A pressure tube and its nose are pushed together by the water when submerged, but on deck something must hold them. That is this ring's job. A relief valve lets the inside rise to 0.7 bar over the air, acting on a 100 mm seal.

Datum is the joint between nose and tube. The tube is 106 mm in diameter, with a collar of 109 mm over its first 3 mm; the ring comes on from the tube's rear. The nose's flat base has six M3 threads on a 117 mm circle, 8 mm deep. The hull shell's inside is 125 mm across. Bosses in the shell begin 7.5 mm behind the joint, between the screws, and a rib begins at 11 mm. The hull floods with fresh or sea water. Fifty a year.

Inside pressure pulls with 0.07 MPa x 7,854 mm² = 550 N, or 92 N for each of six screws. That is little enough for a plastic ring, and acetal neither corrodes nor starts corrosion on the tube.

The bore is 106.4 mm, to pass the tube. A recess of 109.4 mm, as deep as the collar, leaves a 4 mm shoulder behind it, which bears with 550 / 440 mm² = 1.3 MPa.

The room behind the joint sets the thickness: 7 mm clears the bosses by 0.5 mm, and a 3 mm screw head ends 1 mm before the rib. The outside is 124 mm, which leaves 1.8 mm of wall beyond the 3.4 mm screw holes and 0.5 mm to the shell. It is turned from hollow rod, then drilled in a jig.

The model, in FreeCAD:

```python
"""Retaining ring. z = 0 on its rear face, 7 mm behind the joint; z points toward the nose."""

import math
import FreeCAD as App
import Part
from FreeCAD import Vector

GAP = 0.2                                       # all round the tube and its collar
LEAD_IN = 0.5
CLEAR = {2: 2.4, 2.2: 2.7, 2.9: 3.3, 3: 3.4, 4: 4.5, 5: 5.5}
TUBE_OD = 106
TUBE_COLLAR_D = 109
TUBE_COLLAR_L = 3
RETAINER_D, RETAINER_T, RETAINER_PCD, RETAINER_SCREWS = 124, 7, 117, 6


def polar(r, angle):
    return r * math.cos(math.radians(angle)), r * math.sin(math.radians(angle))


def contour(points):
    """The half section of a round piece from (r, z) corners."""
    return Part.Face(Part.makePolygon([Vector(r, 0, z) for r, z in points + points[:1]]))


def holes(places, d, depth):
    return [Part.makeCylinder(d / 2, depth, place - Vector(0, 0, depth)) for place in places]


RETAINER_INSIDE = [(TUBE_COLLAR_D / 2 + GAP, RETAINER_T), (TUBE_COLLAR_D / 2 + GAP, RETAINER_T - TUBE_COLLAR_L), (TUBE_OD / 2 + GAP, RETAINER_T - TUBE_COLLAR_L),
                   (TUBE_OD / 2 + GAP, LEAD_IN), (TUBE_OD / 2 + GAP + LEAD_IN, 0)]
RETAINER_HOLES = [polar(RETAINER_PCD / 2, 30 + k * 360 / RETAINER_SCREWS) for k in range(RETAINER_SCREWS)]

section = contour([(RETAINER_D / 2 - LEAD_IN, 0), (RETAINER_D / 2, LEAD_IN), (RETAINER_D / 2, RETAINER_T), *RETAINER_INSIDE])
ring = section.revolve(Vector(0, 0, 0), Vector(0, 0, 1), 360)
ring = ring.cut(holes([Vector(x, y, RETAINER_T) for x, y in RETAINER_HOLES], CLEAR[3], RETAINER_T))

result = ring
Part.show(result)
```
